A hollow steel rotor, turning at up to 4,000 rpm in both directions, needs its rear end shut against grease, and a small magnet held on its axis for an angle sensor.

Datum: the rotor's rear end face. The bore there is 13 mm and 4 mm deep; inside, a moving screw comes to within 5.9 mm of the datum. The magnet is a disc, 6 mm in diameter and 2.5 mm thick, magnetised across. The sensor chip's face is 6.3 mm behind the datum and wants 1.5 mm of air. Steel close to the magnet weakens and bends its field. After this part is in, a bearing of 15 mm bore is pressed onto the rotor from the rear. The fixed parts around it leave an 18 mm opening. The load is only the magnet's own weight. 1,000 a year.

Brass is the natural choice: it doesn't carry the magnet's field, it seals, and it turns quickly from bar. The neck and magnet seat are cut first, the piece is parted off, and the spigot is turned in a collet.

The spigot is 12.95 mm, with 0.05 mm for adhesive, and 3.5 mm long, so it can't bottom in the 4 mm bore before the flange seats. Its end stays 2.4 mm from the screw.

The flange is 14.5 mm. It overlaps the rotor's end to set the depth, yet the 15 mm bearing slides over it.

Sensor face less air gap gives the magnet's face: 6.3 − 1.5 = 4.8 mm. A 9 mm neck rises to that height, with a 6.05 mm seat, 2.5 mm deep, so the magnet ends flush. That puts the magnet 2.3 mm behind the rotor's end face. The nearest steel, the edge of the 13 mm bore, lies 6.5 − 3 = 3.5 mm further out, so it is √(3.5² + 2.3²) = 4.2 mm away.

The model, in build123d:

```python
"""Magnet plug. Shuts the rotor's rear end, and holds the encoder magnet clear of the steel."""

from build123d import *

LEAD_IN = ("C", 0.3)
BOND_GAP = 0.05  # on the diameter of a bonded seat
NOSE_L = 4.5
FRONT_DOME_L, FRONT_FLANGE_L = 8, 5.5
FRONT_HOUSING_L = 30.8
TIMING_SHIM_T = 0.2
RIB_L = 51
REAR_HOUSING_L = 16
AT_FRONT_FLANGE = NOSE_L + FRONT_DOME_L
AT_FRONT_HOUSING = AT_FRONT_FLANGE + FRONT_FLANGE_L
AT_RIBS = AT_FRONT_HOUSING + FRONT_HOUSING_L + TIMING_SHIM_T
AT_REAR_HOUSING = AT_RIBS + RIB_L
AT_BRACKET = AT_REAR_HOUSING + REAR_HOUSING_L
MAIN_BEARING = dict(bore=17, outer=30, width=7, ball=3.5, balls=14)  # four-point contact, preloaded, so that the rotor has no end play
REAR_BEARING = dict(bore=15, outer=24, width=5, ball=2.5, balls=15)  # 6802
MAIN_SEAT_Z = 19  # shoulder, from the front housing's face
WAVE_HIGH = 1.5
WAVE_SEAT_Z = -1  # from the bracket's front joint face
AT_MAIN_BEARING = AT_FRONT_HOUSING + MAIN_SEAT_Z - MAIN_BEARING["width"]
AT_WAVE_SPRING = AT_BRACKET + WAVE_SEAT_Z - WAVE_HIGH
AT_REAR_BEARING = AT_WAVE_SPRING - REAR_BEARING["width"]
RETAINER_L = 6
PLUG_SEAT_D, PLUG_SEAT_L = 13, 4
AT_NUT = AT_MAIN_BEARING - RETAINER_L
NUT_L = AT_REAR_BEARING + REAR_BEARING["width"] - AT_NUT
BOARD_POST_Z = 5
CHIP_HEIGHT, CHIP_GAP = 1.2, 1.5
DISC_D, DISC_L = 6, 2.5  # diametric magnet
PLUG_FLANGE_D, PLUG_FLANGE_L, PLUG_NECK_D = 14.5, 1, 9
AT_BOARD = AT_BRACKET + BOARD_POST_Z
AT_PLUG = AT_NUT + NUT_L
PLUG_L = AT_BOARD - CHIP_HEIGHT - CHIP_GAP - AT_PLUG


def half_section(corners):
    """Half of a turned section. A corner is (diameter, z), with ("C", size) or ("R", size) where it is chamfered or rounded."""
    with BuildSketch(Plane.XZ) as section:
        with BuildLine():
            Polyline(*[(d / 2, z) for d, z, *_ in corners], close=True)
        make_face()
        for d, z, (kind, size) in (corner for corner in corners if len(corner) == 3):
            (chamfer if kind == "C" else fillet)(section.vertices().sort_by_distance((d / 2, z, 0))[0], size)
    return section.sketch


PLUG_SPIGOT = [(PLUG_SEAT_D - BOND_GAP, 0.5 - PLUG_SEAT_L, LEAD_IN), (PLUG_SEAT_D - BOND_GAP, 0), (PLUG_FLANGE_D, 0)]
PLUG_NECK = [(PLUG_FLANGE_D, PLUG_FLANGE_L, LEAD_IN), (PLUG_NECK_D, PLUG_FLANGE_L), (PLUG_NECK_D, PLUG_L, LEAD_IN)]
DISC_SEAT_D = DISC_D + BOND_GAP

with BuildPart() as plug:
    revolve(half_section([
        (0, PLUG_SPIGOT[0][1]), *PLUG_SPIGOT, *PLUG_NECK, (DISC_SEAT_D, PLUG_L, LEAD_IN), (DISC_SEAT_D, PLUG_L - DISC_L), (0, PLUG_L - DISC_L),
    ]), Axis.Z)

result = plug.part
```
